Under the moving platform of a flying delta arm hangs a gripper. One part has to carry it and guard the platform's underside against knocks from the side.

Datum: the platform's axis in the plane of its joints, z up.

1. Above: a round face, 42 mm across, at z = -14, with an 18 mm pilot 2 mm long. Three M3 threads on radius 14 at 60°, 180° and 300°.
2. Below: the gripper's flange, 70 mm across, at z = -78. Four M3 screws on a 30 mm square come from below; between them stands a pilot 33.6 mm across and 2 mm high.
3. Load: 15 N down, with the payload off the axis, adding 0.64 N m of tilt.
4. The guard reaches at least 60 mm from the axis all round.
5. A cable plug, 10.8 mm across its corners, passes down the middle.
6. Three a year; light.

Guard and gripper mount share one axis, so I make them one sintered PA12 part, which needs no tool for the hollow shape.

The gripper hangs on a tubular hub, 52 mm outside with a 2 mm wall. Four columns inside it run down to z = -78 and take threaded inserts on the 30 mm square. The gripper's pilot fits between them with about 0.2 mm to spare.

The hub's roof is 4 mm thick and bears on the platform. The tilt pulls hardest on one of the three screws: 2 x 640 / (3 x 14) = 30 N. An 18.3 mm hole centres on the pilot and lets the plug through.

A domed skirt, 2 mm thick, spreads from the top to 108 mm across. Three short spokes join it to a ring 138 mm across, which meets an obstacle before the gripper's flange does. The skirt also has two 9 mm holes and a slot.

CAD program (build123d, mm):

```python
"""Ring."""

import math
from functools import cache
from build123d import *

CLEAR = {2: 2.2, 2.5: 2.7, 3: 3.4, 4: 4.5}
INSERT_D = 4
INSERT_HOLE = 9
LEAD_IN = 0.3  # chamfer at the mouths of the insert holes
NECK_D = 42
NECK_Z = -14
PILOT_D = 18
RING_SCREW_R = 14
SKIRT, SKIRT_WALL = [(NECK_D / 2, NECK_Z), (35, -21), (46, -33), (52, -45), (54, -56)], 2
SKIRT_HOLES, SKIRT_SLOT = [(178, -46), (218, -42)], (252, -46)  # bearing, height
RING_D, RING_SECTION, RING_Z, SPOKE_W = 138, (7, 5), -57, 12
RING_HUB_D, RING_ROOF, COLUMN_R, GRIPPER_FACE, GRIPPER_SQUARE = 52, 4, 4.2, -78, 30
UP = (Align.CENTER, Align.CENTER, Align.MIN)
DOWN = (Align.CENTER, Align.CENTER, Align.MAX)
X = Vector(1, 0, 0)


def turned(point, angle):
    """A point of a sketch, turned about the origin."""
    c, s = math.cos(math.radians(angle)), math.sin(math.radians(angle))
    return point[0] * c - point[1] * s, point[0] * s + point[1] * c


def circle_of(radius, count, start=0):
    return [turned((radius, 0), start + 360 * k / count) for k in range(count)]


def facing(at, way):
    """The place of a screw or hole at a point: its head, or mouth, looks that way."""
    return Location(Plane(Vector(at), z_dir=Vector(way)))


def on_top(points, z, way=1):
    return [facing((x, y, z), (0, 0, way)) for x, y in points]


def drill(d, depth, places):
    with Locations(*places):
        Cylinder(d / 2, depth, align=DOWN, mode=Mode.SUBTRACT)


def lead_in(d, places):
    with Locations(*places):
        Cone(d / 2 - LEAD_IN, d / 2 + LEAD_IN, 2 * LEAD_IN, align=DOWN, mode=Mode.SUBTRACT)


def bore(d, depth, places):
    drill(d, depth, places)
    lead_in(d, places)


RING_SCREWS = circle_of(RING_SCREW_R, 3, 60)
GRIPPER_SCREWS = [(x, y) for x in (-GRIPPER_SQUARE / 2, GRIPPER_SQUARE / 2) for y in (-GRIPPER_SQUARE / 2, GRIPPER_SQUARE / 2)]  # gripper face: four M3 on a 30 square


@cache
def make_ring():
    """A domed skirt with a guard ring on three spokes; the hub inside carries the gripper. Same origin as the platform."""
    hub = RING_HUB_D / 2
    inside = [(hub, NECK_Z - RING_ROOF - 1), *[(r - SKIRT_WALL * k, z - SKIRT_WALL * (1.3 - k)) for (r, z), k in zip(SKIRT[1:-1], (0.4, 0.8, 1))], (SKIRT[-1][0] - SKIRT_WALL, SKIRT[-1][1])]
    with BuildPart() as ring:
        with BuildSketch(Plane.XZ):
            with BuildLine():
                Spline(*SKIRT)
                Line(SKIRT[-1], inside[-1])
                Spline(*inside)
                Polyline(inside[0], (hub, GRIPPER_FACE), (hub - SKIRT_WALL, GRIPPER_FACE), (hub - SKIRT_WALL, NECK_Z - RING_ROOF),
                         (PILOT_D / 2 + 0.15, NECK_Z - RING_ROOF), (PILOT_D / 2 + 0.15, NECK_Z), SKIRT[0])
            make_face()
            with Locations(((RING_D - RING_SECTION[0]) / 2, RING_Z)):
                RectangleRounded(*RING_SECTION, 2)
        revolve(axis=Axis.Z)
        with Locations((0, 0, RING_Z - 1.5)), PolarLocations(SKIRT[-1][0] + 5, 3, 60):
            Box(13, SPOKE_W, 3.5, align=UP)
        with Locations(*on_top(GRIPPER_SCREWS, GRIPPER_FACE)):
            Cylinder(COLUMN_R, NECK_Z - RING_ROOF - GRIPPER_FACE, align=UP)
        bore(INSERT_D, INSERT_HOLE, on_top(GRIPPER_SCREWS, GRIPPER_FACE, -1))
        drill(CLEAR[3], RING_ROOF, on_top(RING_SCREWS, NECK_Z))
        drill(9, 18, [Rot(0, 0, a) * facing((SKIRT[-1][0] + 4, 0, z), X) for a, z in SKIRT_HOLES])
        with BuildSketch(Plane(Rot(0, 0, SKIRT_SLOT[0]) * Plane.YZ.offset(SKIRT[-1][0] + 4).location * Pos(0, SKIRT_SLOT[1]))):
            SlotOverall(15, 5)
        extrude(amount=-14, mode=Mode.SUBTRACT)
    return ring.part


result = make_ring()
```
